A walking robot's deck and end legs hang on carbon tubes. This is the upper half of the clamp round one tube. Heights are from the tube's axis.

- Tube: 30 mm outside, 25 mm inside. It must not be drilled or crushed locally.
- Lower half: top face at −0.5 mm, M4 threads 19 mm to each side of the axis.
- Deck or sensor bracket: underside at +28 mm, lying flat on this part, with two 4.5 mm holes 9 mm to each side. Nothing may stand above +28 mm.
- At the worst place, a leg pulls the lower half down with 1.3 kN.
- The deck comes off often while the clamp stays tight.
- Outdoors, dry.

80 are needed a year.

Deck and clamp need separate screws, since the deck must come off while the tube stays held. That decides the shape.

The cap is 46 mm wide and 10 mm thick, profiled from 6061 flat bar. It starts at +0.5 mm, so 1 mm stays open between the halves and the screws load the tube, not each other.

The clamp screws pass through 4.5 mm holes at ±19 mm. Their ears stop at +22 mm, so a 4 mm head ends 2 mm under the deck. Between them a 30 mm wide crown rises to +28 mm and carries the deck.

Two M4 threads at ±9 mm go 9 mm into the crown and end above the tube.

Under 1.3 kN each screw takes 650 N. As the gap stays open, the tightening also bends the crown and presses the tube. The clamp screws therefore get 1 N m and no more, with thread lock so that walking does not shake them loose: the usual 3 N m for M4 would bring the crown near its yield. 1 N m / (0.2 × 4 mm) draws each screw to about 1.25 kN, which keeps the lower half on the tube and presses the tube with 2.5 kN on 30 × 10 mm, or 8 MPa.

At most 1.25 kN + 650 N = 1.9 kN × 19 mm bends the crown over the tube: 36.1 N m on 10 × 13²/6 = 282 mm³, or 128 MPa, about half the yield of 6061-T6. The cap then presses the tube with at most 2 × 1.9 = 3.8 kN, or 13 MPa.

CAD program (OpenSCAD, mm):

```openscad
// Clamp cap. y is the height from the tube's axis, which runs along z.

$fn = 96;

SCREW_D = 4;
PITCH = 0.7;
CLEAR = 4.5;
TUBE_D = 30;
TUBE_Z = 90;  // from the hip's height
DECK_Z = 118;
CLAMP_W = 46;
CLAMP_T = 10;
CLAMP_SCREW_X = 19;
CLAMP_SPLIT = 0.5;
CLAMP_THREAD = 9;
CAP_EAR_H = 22;
CAP_CROWN_W = 30;
CAP_SCREW_X = 9;
CAP_H = DECK_Z - TUBE_Z;
eps = 0.01;

module drilled(diameter, depth) {
    translate([0, 0, -depth])
        cylinder(d = diameter, h = depth + eps);
}

// A blind thread, with its core hole so many pitches deeper.
module tapped(size, pitch, depth, deeper = 2) {
    drilled(size, depth);
    drilled(size - pitch, depth + deeper * pitch);
}

difference() {
    linear_extrude(height = CLAMP_T, center = true)
        difference() {
            translate([-CLAMP_W / 2, CLAMP_SPLIT])
                square([CLAMP_W, CAP_H - CLAMP_SPLIT]);
            circle(d = TUBE_D);
        }

    for (s = [-1, 1]) {
        // the screw heads lie under the deck
        translate([s * CLAMP_W / 2, CAP_EAR_H + CLAMP_T / 2, 0])
            cube([CLAMP_W - CAP_CROWN_W, CLAMP_T, CLAMP_T + 2 * eps], center = true);

        translate([s * CLAMP_SCREW_X, 0, 0])
            rotate([-90, 0, 0])
                cylinder(d = CLEAR, h = CAP_H);

        translate([s * CAP_SCREW_X, CAP_H, 0])
            rotate([-90, 0, 0])
                tapped(SCREW_D, PITCH, CLAMP_THREAD);
    }
}
```
